An electric actuator raises a mower deck. A pair of these lugs anchors its rear end on top of a frame rail.

- Datum: the pin's axis, which lies across the machine.
- Rail: steel tube, 40 mm wide, its top 37 mm below the pin.
- Actuator eye: 18 mm wide, between the two lugs, which stand 20 mm apart inside. The pin is the plain shank of an M8 bolt.
- The actuator points forward, within about 6 degrees of level. Its gear case starts 14 mm ahead of the pin and is wider than the gap between the lugs.
- Load: up to 2,500 N for the pair, pushing rearward.
- Small swing, outdoors, wet grass and snow.
- 2,400 a year.

Each lug takes 1,250 N, 37 mm above its foot: 46 N m. I cut it from 6 mm S235 plate by laser and weld it to the rail.

The push is rearward, so the foot reaches 42 mm behind the pin and only 12 mm ahead. On that 54 mm length the bending stress is 46,000 / (6 × 54² / 6) = 16 MPa. The back slopes from the boss down to a 6 mm high toe.

The boss has a radius of 12 mm, which leaves 2 mm to the gear case at the pin's level. Beside the hole it keeps 15.8 × 6 = 95 mm², so the shear there is 13 MPa.

The hole is 8.2 mm for the M8 shank. It is cut small and reamed after welding, so that heat does not spoil the fit, and masked from the powder coat.

The model, in build123d:

```python
"""Anchor lug."""

import math
from build123d import *

LINK_T = 6  # plate of all cranks, arms and ribs, and of most lugs
FRAME_TOP = 325
PIN_BOSS_R = 12
PIN_HOLE = 8.2
DECK_ANCHOR = (382, 362)


def polar(r, degrees, centre=(0, 0)):
    return centre[0] + r * math.cos(math.radians(degrees)), centre[1] + r * math.sin(math.radians(degrees))


def wrap(*circles):
    """The outline drawn anticlockwise round circles (x, y, r). r = 0 is a corner, and a negative r a hollow."""
    normals = []
    for (x0, y0, r0), (x1, y1, r1) in zip(circles, circles[1:] + circles[:1]):
        normals.append(math.degrees(math.atan2(y1 - y0, x1 - x0) - math.acos((r0 - r1) / math.hypot(x1 - x0, y1 - y0))))
    edges = []
    for k, (x, y, r) in enumerate(circles):
        come, leave, (x1, y1, r1) = normals[k - 1], normals[k], circles[(k + 1) % len(circles)]
        if r:
            turn = (leave - come) % 360 if r > 0 else -((come - leave) % 360)
            edges.append(Edge.make_three_point_arc(*[polar(r, come + turn * f, (x, y)) for f in (0, 0.5, 1)]))
        edges.append(Edge.make_line(polar(r, leave, (x, y)), polar(r1, leave, (x1, y1))))
    return Face(Wire(edges))


foot = FRAME_TOP - DECK_ANCHOR[1]
with BuildPart() as lug:
    with BuildSketch(Plane.YZ):
        add(wrap((-PIN_BOSS_R, foot, 0), (42, foot, 0), (42, foot + 6, 0), (0, 0, PIN_BOSS_R)))
        Circle(PIN_HOLE / 2, mode=Mode.SUBTRACT)
    extrude(amount=LINK_T / 2, both=True)

result = lug.part
```
